Background: open carbon tubes stick out at the front and rear of a drone. Their cut edges are sharp and their bores collect dirt.

Requirements for the end cap:

- Tube: 10 mm outside, 8 mm inside, cut square.
- Cover the whole cut edge, and feel soft if someone walks into it.
- Stay in through vibration and landings without glue.
- Come out by hand, because customers slide their mounts on over the tube's end.
- No more than 5 mm beyond the tube.
- Outdoor use.
- Four per aircraft, 12,000 a year.

A soft plug that squeezes into the bore needs no glue and pulls out again, so this is a TPE moulding.

The stem measures 8.56 mm under the head, 0.56 mm more than the bore. It is hollow, with walls of 1.5 to 1.8 mm that thin to 1 mm at the tip, so it can fold inward as it goes in and keeps pressing outward afterwards. It is 7 mm long, and its last millimetre tapers to 7.4 mm, which starts it in the tube.

The head is 10.4 mm across and covers the 10 mm tube with 0.2 mm to spare all round. It stands 3 mm proud, with a 2.4 mm round on its outer edge.

The mould parts under the head. One core forms the stem and its hollow, and the hollow runs 1 mm into the head, which keeps the head's middle from being a thick lump.

The model, in FreeCAD:

```python
"""Rail plug."""

import FreeCAD as App
import Part
from FreeCAD import Vector

TUBE_WALL = 1
RAIL_D = 10
PLUG_HEAD, PLUG_HEAD_H, PLUG_STEM = 10.4, 3, 7

stem = RAIL_D / 2 - TUBE_WALL + 0.28

head = Part.makeCone(PLUG_HEAD / 2, PLUG_HEAD / 2 - 0.1, PLUG_HEAD_H)
top_edges = [e for e in head.Edges if e.CenterOfMass.z > PLUG_HEAD_H - 0.01]
head = head.makeFillet(PLUG_HEAD_H - 0.6, top_edges)

tip = Part.makeCone(stem - 0.6, stem - 0.08, 1, Vector(0, 0, -PLUG_STEM))
shank = Part.makeCone(stem - 0.08, stem, PLUG_STEM - 1, Vector(0, 0, 1 - PLUG_STEM))
bore = Part.makeCone(stem - 1.6, stem - 1.8, PLUG_STEM + 1, Vector(0, 0, -PLUG_STEM))

plug = head.multiFuse([shank, tip]).removeSplitter()
plug = plug.cut(bore).removeSplitter()

result = plug
Part.show(result)
```
